Design a servo's output: driven at 2.5:1, 0.63 N m at stall, 90 degrees each way. z = 0 is the lower bearing's underside.

- Bearings: 5 x 9 x 2.5 mm at z = 0, 6 x 10 x 2.5 at z = 12.2.
- Driving pinion: 12 teeth, module 0.4, shift +0.56, axis 8.5 mm away, z = 5.35 to 9.45. Above it on that axis turns a 10.54 mm wheel, up to z = 11.75. Below it turns one of 10.84 mm, z = 2.85 to 3.65.
- Stops: nylon ribs from radius 5.05 outward, undersides at z = 9.35, faces 73 degrees either side of the pinion. It must stop at 96 degrees. The roof there is at z = 11.9.
- Horn: 25-tooth spline, 5.9 mm, M3 screw, tip at z = 19.4; the cover ends at 15.7.
- Angle sensor's key, from below: 3 mm round to z = 8.5, then a tongue 2.9 x 1.58 mm to z = 10.3. Small nylon ribs make the tongue 1.68 mm thick; the slot must crush them, so that the key has no play in turning. It must slide 0.15 mm each way along the tongue.

The housing is 13.1 mm wide inside at z = 1.7, and narrows to 12.9 at z = 11.6. 20,000 a year.

Teeth, stop, shaft and spline all carry 0.63 N m, so I make them one piece, which leaves no joint to slip. Metal injection moulding forms them together with the key's slot. The steel is 16MnCr5: hard at wheel and tab, soft where the M3 thread is tapped.

The wheel has 30 teeth and is 3.6 mm wide, for 0.63 / 0.00607 = 104 N at the mesh. A ring cored from its underside evens out the thickness.

The stop is a 22 degree tab on teeth that never mesh. It touches 1.26 x 2.25 mm of rib, which gives 39 MPa on the nylon.

The wheel above the pinion comes within 3.23 mm of this axis, so the hub is only 6.1 mm across. That is too little to shoulder the upper bearing. A 6.8 mm collar does it, over 100 degrees on the far side. The wheel below the pinion comes within 3.08 mm, and the 5.7 mm lower hub clears it by 0.23 mm.

Both journals are ground 0.005 mm under the bearings' bores. The 3.4 mm key bore leaves a 0.8 mm wall in the lower one.

The part in FreeCAD (millimetres):

```python
"""Output gear. Wheel, stop tab, shaft and spline in one piece; the wheel's underside is z = 0, which is z = 5.45 in the brief.
The constants that end in _Z count from the servo's base, 14.3 below the brief's z = 0."""

import math
import FreeCAD as App
import Part
from FreeCAD import Vector


class Gear:
    def __init__(self, module, teeth, shift, backlash, tip, root, angle=20):
        self.module, self.teeth, self.shift, self.backlash = module, teeth, shift, backlash
        self.tip, self.root, self.angle = tip, root, angle


class Bearing:
    def __init__(self, bore, outside, width):
        self.bore, self.outside, self.width = bore, outside, width


LEAD_IN, SMALL_LEAD_IN = 0.3, 0.15  # chamfers on seats and spigots, and on pins and their holes
OUTPUT_WHEEL = Gear(0.4, 30, -0.3, 0.05, 12.52, 10.76)
ROOT_FILLET = 0.35  # of the module
SPLINE = Gear(0.225, 25, 0, 0, 5.9, 5.3, 30)  # the 25T servo horn spline
TIP_Z, SPLINE_L = 33.7, 4.4
HORN_THREAD, HORN_DRILL, HORN_SINK = 3, 2.5, 3.3  # M3 horn screw
HORN_THREAD_L, HORN_DRILL_L = 5, 6.5
OUTPUT_Z, OUTPUT_WHEEL_T = 19.75, 3.6
HUB_D, LOWER_HUB_D = 6.1, 5.7
OUTPUT_CORING = (LOWER_HUB_D, 8.7, 2.5)  # a ring out of the wheel's underside: inside, outside, depth
COLLAR_D, COLLAR_ARC = 6.8, 100  # the upper bearing's shoulder, on the side that never faces the wheel above the driving pinion
UPPER_BEARING, UPPER_BEARING_Z = Bearing(6, 10, 2.5), 26.5  # MR106, in the top cover
LOWER_BEARING, LOWER_BEARING_Z = Bearing(5, 9, 2.5), 14.3  # MR95, in the deck
JOURNAL_PLAY = 0.005  # both journals are ground slip fits
END_PLAY, RELIEF = 0.15, 0.2  # under the upper bearing; and room above the key, half of which is also added to the tab's diameter
STOP_ARC, STOP_TOP_Z = 22, 25.9  # the tab that meets the ribs of the top cover, and passes under its sloped end
KEY_BORE, SLOT_W, SLOT_DEPTH = 3.4, 1.6, 1.8  # take the drive key
HOLDER_R = 0.4
KEY_Z = 15.8
KEY_L = 7
TONGUE_L = 2.9
KEY_FLOAT = 0.15  # each way: the key slides in y on the flat of the angle sensor's shaft, and in x in this gear's slot
ORIGIN, UP = Vector(0, 0, 0), Vector(0, 0, 1)


def polar(radius, angle):
    return Vector(radius * math.cos(math.radians(angle)), radius * math.sin(math.radians(angle)), 0)


def flank(gear):
    """Five points on one involute flank, as (radius, half the tooth's angle), from its foot to the tip."""
    pressure, pitch = math.radians(gear.angle), gear.module * gear.teeth / 2
    base = pitch * math.cos(pressure)
    thickness = gear.module * (math.pi / 2 + 2 * gear.shift * math.tan(pressure)) - gear.backlash
    involute = lambda angle: math.tan(angle) - angle
    half = lambda r: math.degrees(thickness / 2 / pitch + involute(pressure) - involute(math.acos(min(base / r, 1))))
    foot = max(base, gear.root / 2)
    return [(r, half(r)) for r in (foot + share * (gear.tip / 2 - foot) for share in (0, 0.1, 0.3, 0.6, 1))]


def toothed(gear):
    """A gear's outline, with a tooth on +x. Inside the base circle the flank runs on radially, into the root fillet."""
    points, step, root, blend = flank(gear), 360 / gear.teeth, gear.root / 2, ROOT_FILLET * gear.module
    foot, root_half = points[0]
    sides = []
    for side in (-1, 1):
        curve = [polar(r, side * a) for r, a in points]
        edges = []
        if foot > root:
            waist = polar(math.sqrt(root * (root + 2 * blend)), side * points[0][1])
            root_half = points[0][1] + math.degrees(math.asin(blend / (root + blend)))
            end = polar(root, side * root_half)
            centre = polar(root + blend, side * root_half)
            middle = centre + ((waist + end) * 0.5 - centre).normalize() * blend
            edges.append(Part.Arc(end, middle, waist).toShape())
            edges.append(Part.LineSegment(waist, curve[0]).toShape())
        edges.append(Part.Arc(*curve[:3]).toShape())
        edges.append(Part.Arc(*curve[2:]).toShape())
        sides.append(edges)
    top = Part.Arc(*[polar(gear.tip / 2, side * points[-1][1]) for side in (-1, 0, 1)]).toShape()
    gap = Part.Arc(polar(root, root_half), polar(root, step / 2), polar(root, step - root_half)).toShape()
    # In order around the tooth: up one flank, over the tip, down the other and along the root
    tooth = sides[0] + [top] + sides[1][::-1] + [gap]
    return Part.Face(Part.Wire([edge.rotated(ORIGIN, UP, k * step) for k in range(gear.teeth) for edge in tooth]))


def edges_at(shape, z):
    """The edges centred on height z."""
    return [e for e in shape.Edges if abs(e.CenterOfMass.z - z) < 0.001]


def seat(d, depth, lead_in=SMALL_LEAD_IN):
    """A round seat from z = 0 up, with its lead-in."""
    hole = Part.makeCylinder(d / 2, depth)
    return hole.fuse(Part.makeCone(d / 2 + lead_in, d / 2, lead_in))


def coring(inside, outside, depth):
    """A ring taken out of a wheel's face from z = 0 up, which evens out its thickness."""
    groove = Part.makeCylinder(outside / 2, depth).cut(Part.makeCylinder(inside / 2, depth))
    return groove.makeFillet(HOLDER_R, edges_at(groove, depth))


def sector(d, arc):
    """A slice of a circle, about -x."""
    start, middle, end = (polar(d / 2, 180 + share * arc / 2) for share in (-1, 0, 1))
    return Part.Face(Part.Wire([
        Part.LineSegment(ORIGIN, start).toShape(),
        Part.Arc(start, middle, end).toShape(),
        Part.LineSegment(end, ORIGIN).toShape(),
    ]))


def key_room():
    """Bore and slot for the drive key, in the output gear's lower end"""
    slot_z = KEY_Z + KEY_L + RELIEF - OUTPUT_Z
    bore_z = LOWER_BEARING_Z - OUTPUT_Z
    room = seat(KEY_BORE, slot_z - bore_z).translated(Vector(0, 0, bore_z))
    x, r = TONGUE_L / 2 + KEY_FLOAT, SLOT_W / 2
    c = x - r
    slot = Part.Face(Part.Wire([
        Part.LineSegment(Vector(-c, -r, slot_z), Vector(c, -r, slot_z)).toShape(),
        Part.Arc(Vector(c, -r, slot_z), Vector(x, 0, slot_z), Vector(c, r, slot_z)).toShape(),
        Part.LineSegment(Vector(c, r, slot_z), Vector(-c, r, slot_z)).toShape(),
        Part.Arc(Vector(-c, r, slot_z), Vector(-x, 0, slot_z), Vector(-c, -r, slot_z)).toShape(),
    ]))
    return room.fuse(slot.extrude(Vector(0, 0, SLOT_DEPTH)))


def teeth(gear, z, width):
    """A toothed disc from z up."""
    return toothed(gear).translated(Vector(0, 0, z)).extrude(Vector(0, 0, width))


collar_top, tip = UPPER_BEARING_Z - END_PLAY - OUTPUT_Z, TIP_Z - OUTPUT_Z
gear = teeth(OUTPUT_WHEEL, 0, OUTPUT_WHEEL_T)
# The hub's seam lies on -x, inside the collar
gear = gear.fuse(Part.makeCylinder(HUB_D / 2, collar_top).rotated(ORIGIN, UP, 180))
journal = Part.makeCylinder((UPPER_BEARING.bore - JOURNAL_PLAY) / 2, tip - SPLINE_L)
journal = journal.makeChamfer(SMALL_LEAD_IN, edges_at(journal, tip - SPLINE_L))
gear = gear.fuse(journal).removeSplitter()
gear = gear.fuse(sector(COLLAR_D, COLLAR_ARC).extrude(Vector(0, 0, collar_top))).removeSplitter()
# The stop tab stands on teeth that never mesh
tab = sector(OUTPUT_WHEEL.tip + RELIEF / 2, STOP_ARC).extrude(Vector(0, 0, STOP_TOP_Z - OUTPUT_Z))
gear = gear.fuse(tab).removeSplitter()

spline = teeth(SPLINE, tip - SPLINE_L - SMALL_LEAD_IN, SPLINE_L + SMALL_LEAD_IN)
# The cone's seam lies on -x, in a gap between two teeth
cone = Part.makeCone(SPLINE.tip / 2 - LEAD_IN + TIP_Z, SPLINE.tip / 2 - LEAD_IN, TIP_Z, Vector(0, 0, tip - TIP_Z))
spline = spline.common(cone.rotated(ORIGIN, UP, 180))
gear = gear.fuse(spline).removeSplitter()

gear = gear.cut(Part.makeCylinder(HORN_DRILL / 2, HORN_DRILL_L, Vector(0, 0, tip - HORN_DRILL_L)))
gear = gear.cut(Part.makeCylinder(HORN_THREAD / 2, HORN_THREAD_L, Vector(0, 0, tip - HORN_THREAD_L)))
gear = gear.cut(Part.makeCone(0, HORN_SINK / 2, HORN_SINK / 2, Vector(0, 0, tip - HORN_SINK / 2)))

# Shoulder and journal for the lower bearing
gear = gear.cut(coring(*OUTPUT_CORING))
lower_hub_l = OUTPUT_Z - LOWER_BEARING_Z - LOWER_BEARING.width
gear = gear.fuse(Part.makeCylinder(LOWER_HUB_D / 2, lower_hub_l, Vector(0, 0, -lower_hub_l)))
bottom = LOWER_BEARING_Z - OUTPUT_Z
journal = Part.makeCylinder((LOWER_BEARING.bore - JOURNAL_PLAY) / 2, -bottom, Vector(0, 0, bottom))
journal = journal.makeChamfer(LEAD_IN, edges_at(journal, bottom))
gear = gear.fuse(journal).removeSplitter()
gear = gear.cut(key_room())

result = gear
Part.show(result)
```
